- An end member of the frame under a lifting work platform for two people; two per platform, 40 a year.
- Datum: the middle of the platform's width.
- The frame is 990 mm wide overall. At each corner the member meets a 40 x 40 mm side tube at right angles, flush on all faces.
- Two joists, 60 wide and 40 high, butt against its inner face at ±320 mm and carry it.
- A 4 mm floor plate lies on top. Guard-rail posts stand on the plate above it, at 0 and ±480 mm.
- Loads: a fitter with tools, 1,470 N, anywhere along it; or 500 N pushed outward on the guard rail, 989 mm above the member's axis.
- Indoors. Ends must not hold dirt or water.

A guard-rail push twists this member, so it wants a closed section. In 40 x 40 x 3 tube, 500 N at 989 mm gives 495 N m, half to each joist, and a shear stress of about 30 MPa. An open angle of the same size would twist far more.

Bending is mild. A fitter over a corner post stands 160 mm outside the joist: 1,470 N x 160 mm on 4.8 cm³ is 49 MPa. Midway between the joists it is about the same. S235 is enough, and the 40 mm height keeps the floor's underside level across the joists.

Both ends are sawn at 45 degrees, with the long edge 990 mm and the short one 910. The mitres close the tubes at the corners, so no caps are needed. Two saw cuts make the whole part.

CAD program (build123d, mm):

```python
"""Platform end."""

import math
from build123d import *

PLATFORM_W = 990
EDGE = (40, 40, 3)


def cosd(degrees):
    return math.cos(math.radians(degrees))


def sind(degrees):
    return math.sin(math.radians(degrees))


section = EDGE
length = PLATFORM_W - EDGE[0]
start = 45
end = 45

w, h, wall = section
with BuildPart() as p:
    with BuildSketch(Plane.YZ):
        RectangleRounded(w, h, 1.5 * wall)
        RectangleRounded(w - 2 * wall, h - 2 * wall, 0.5 * wall, mode=Mode.SUBTRACT)
    extrude(amount=length / 2 + w, both=True)
    split(bisect_by=Plane((-length / 2, 0, 0), z_dir=(cosd(start), sind(start), 0)))
    split(bisect_by=Plane((length / 2, 0, 0), z_dir=(-cosd(end), sind(end), 0)))

result = p.part
```
